In an underwater drive, a motor hangs below this part and a 55 mm gear lid stands on top of it, and the motor's 4 W of heat must pass through it into pool water of up to 35 °C. From the motor's axis, the motor has a 10 mm centring boss and two M2.5 threads 8.5 mm to either side; a 2 mm gear pin stands 12.5 mm behind and pushes sideways with up to 10 N; the lid has a 3 mm peg 22 mm ahead and 2.9 mm screws at 24 across, 2 ahead, at 11 across, 21.3 ahead, and at 22.7 across, 8 behind. O-rings press on both faces, 31 x 2 mm below on the motor's axis and 35 x 2 mm above, centred 6.1 mm behind it, against 3 m of water; 30,000 a year.

Heat, sealing and gear centres all meet here, which rules out plastic: it would insulate the motor. Aluminium conducts better but pits in chlorinated water, just where the O-rings seal. I take stainless 316.

The part is a flat disc, 55 mm across and 1.5 mm thick. Its rim lies outside both O-rings, in the water. From the can's edge at 13.9 mm radius to about 21 mm, 4 W costs some 12 K, which the motor can bear.

Cold-rolled strip is smooth enough for O-rings as it comes, so both faces stay unmachined.

Three holes locate: 10.1 mm for the motor's boss, 2.05 mm for the gear pin and 3.1 mm for the peg. They are cut together with the outline, so the gears' centre distance comes from the tool. The screw holes have play. Two 3 mm holes near the rim let water in and out of the lid's hollow edge.

The part in OpenSCAD (millimetres):

```openscad
// Gear frame. Carries the motor and the lay pin between two O-rings; its wet rim takes the motor's heat to the water.

$fn = 96;
eps = 0.01;

SIDES = [-1, 1];
MOTOR_BOSS_D = 10;
MOTOR_HOLES = 17;
MODULE = 0.5;
PINION_TEETH = 12;
WHEEL_TEETH = 38;
LAY_Y = -MODULE * (PINION_TEETH + WHEEL_TEETH) / 2;
LAY_PIN_D = 2;
FRAME_T = 1.5;
DRAIN_AT = [20, 12];
DRAIN_D = 3;
LID_R = 27.5;
LID_SCREW = [24, 2];
FRONT_SCREW = [11, 21.3];
SIDE_SCREW = [22.7, -8];
PEG_Y = 22;
PEG_D = 3;

function mirrored(places) = [for (p = places, s = SIDES) [s * p[0], p[1]]];

DRIVE_SCREWS = mirrored([FRONT_SCREW, SIDE_SCREW]);
LID_SCREWS = mirrored([LID_SCREW]);
FRAME_SEATS = [
    [[0, 0], MOTOR_BOSS_D + 0.1],
    [[0, LAY_Y], LAY_PIN_D + 0.05],
    [[0, PEG_Y], PEG_D + 0.1]
];
FRAME_HOLES = [
    for (at = mirrored([[MOTOR_HOLES / 2, 0]])) [at, 2.7],
    for (at = concat(LID_SCREWS, DRIVE_SCREWS)) [at, 3.1],
    for (at = mirrored([DRAIN_AT])) [at, DRAIN_D]
];

difference() {
    cylinder(h = FRAME_T, r = LID_R, $fn = 192);
    for (hole = concat(FRAME_SEATS, FRAME_HOLES))
        translate([hole[0][0], hole[0][1], -eps])
            cylinder(h = FRAME_T + 2 * eps, d = hole[1]);
}
```
